We need 400 base plates a year for a magnet carriage that travels 80 mm inside a cell processor.

Origin: midway between the two guide rails, at their front ends, on the face they sit on; y rearward.
- Rails: x ±48, 15 mm wide, 150 long; M3 screws at y 15, 55, 95, 135.
- Four pillars below: M6 threads at x ±48, y 35 and 115.
- Screw-drive housing on top: M4 threads in its foot, at x ±12, y 106 and 120.
- End buffers on M5 shoulder screws with 9.5 mm of thread: x ±62, y 3 and 154.
- Limit switches, 18 mm long in y: M3 screws through their middles at x -12, y 2 and 84; their leads go down at y 8 and 78.

The magnet pulls with 300 N along y. If a switch fails, the drive stalls against one pair of buffers; allow for 500 N, 7 mm above the face. The room is dry and enclosed; the underside is open between the pillars.

Two rails must lie flat and parallel, and small threads have to take the buffers' shock. I mill the bed from mild steel, 10 mm thick, and zinc it. Aluminium would be lighter, but its M3 and M5 threads would be weaker.

The plate is 136 x 167 mm: 8 mm ahead of the rails, for the front switch, which reaches 7 mm ahead of them, and 9 behind, just enough for the rear buffer screws; their sleeves overhang the edge by 1 mm. A stall puts up to 250 N on each screw, 11.75 mm above the middle of its thread. The bearing pressure there peaks at 250 / (5 × 9.5) + 6 × 250 × 11.75 / (5 × 9.5²) = 44 MPa, far below the steel's yield.

The pillars stand directly under the rails, so their M6 screws are countersunk flush and the rails pass over them. They lie midway between rail screws, 20 mm from the nearest.

Rail, switch and buffer threads go right through, which makes them easy to tap and clean. The drive housing is screwed from below through 4.5 mm holes. Two more such holes take the switch leads down, clear of the carriage.

CAD program (build123d, mm):

```python
"""Magnet bed. The brief's origin lies at (0, 188, 215) here; the axes point the same way."""

from functools import cache
from build123d import *

Y = Vector(0, 1, 0)
Z = Vector(0, 0, 1)


def grid(xs, ys, zs):
    return [Vector(x, y, z) for x in xs for y in ys for z in zs]


MAGNET_TRAVEL = 80
BED_ZS = (205, 215)
RAIL_X = 48
RAIL_YS = (188, 338)
BLOCK_Y = 226.5
BLOCK_L = 59
CARRIAGE_YS = (182, 200, 246)
MAGNET_PILLARS = grid((-RAIL_X, RAIL_X), (223, 303), [0])
RAIL_HOLE_YS = [RAIL_YS[0] + 15 + 40 * k for k in range(4)]  # MGN15
THRUST_HOLES = grid((-12, 12), (294, 308), [0])
BUFFER_D = 12
BUFFER_THREAD = 5
BUFFER_X = 62
BUFFER_YS = BLOCK_Y - (BLOCK_L + BUFFER_D) / 2, BLOCK_Y + (BLOCK_L + BUFFER_D) / 2 + MAGNET_TRAVEL
BUFFERS = grid((-BUFFER_X, BUFFER_X), BUFFER_YS, [BED_ZS[1]])
LIMIT_SWITCHES = grid([-12], (CARRIAGE_YS[0] + 8, CARRIAGE_YS[1] + MAGNET_TRAVEL - 8), [BED_ZS[1]])  # their outer ends sense the carriage 2 before its buffers
LIMIT_LEADS = [p + way * 6 for p, way in zip(LIMIT_SWITCHES, (Y, -Y))]


def level(points, z):
    return [Vector(p.X, p.Y, z) for p in points]


DOWN = (Align.CENTER, Align.CENTER, Align.MAX)
CUT = Mode.SUBTRACT
CLEAR = {2: 2.4, 3: 3.4, 4: 4.5, 5: 5.5, 6: 6.6, 8: 9}


def seats(points, way):
    return [Plane(Vector(p), z_dir=way).location for p in points]


def holes(points, way, d, depth):
    """Holes that go in at the points, against way."""
    with Locations(*seats(points, way)):
        Hole(d / 2, depth)


def lead_ins(points, way, d, size=0.5):
    with Locations(*seats(points, way)):
        Cone(d / 2, d / 2 + size, size, align=DOWN, mode=CUT)


def countersunk(points, way, thread, depth):
    """Clearance holes for ISO 10642."""
    holes(points, way, CLEAR[thread], depth)
    lead_ins(points, way, CLEAR[thread], (2.24 * thread - CLEAR[thread]) / 2)


def pad(xs, ys, zs, radius, mode=Mode.ADD, taper=0):
    """A block with round upright corners."""
    with BuildSketch(Plane.XY.offset(zs[0])) as sketch:
        with Locations((sum(xs) / 2, sum(ys) / 2)):
            RectangleRounded(xs[1] - xs[0], ys[1] - ys[0], radius)
    extrude(sketch.sketch, zs[1] - zs[0], taper=taper, mode=mode)


@cache
def make_magnet_bed():
    z0, z1 = BED_ZS
    with BuildPart() as bed:
        pad((-68, 68), (180, 347), BED_ZS, 4)
        countersunk(level(MAGNET_PILLARS, z1), Z, 6, z1 - z0)
        holes(grid((-RAIL_X, RAIL_X), RAIL_HOLE_YS, [z1]) + LIMIT_SWITCHES, Z, 3, z1 - z0)
        holes(BUFFERS, Z, BUFFER_THREAD, z1 - z0)
        holes(level(THRUST_HOLES + LIMIT_LEADS, z1), Z, CLEAR[4], z1 - z0)
    return bed.part


result = make_magnet_bed()
```
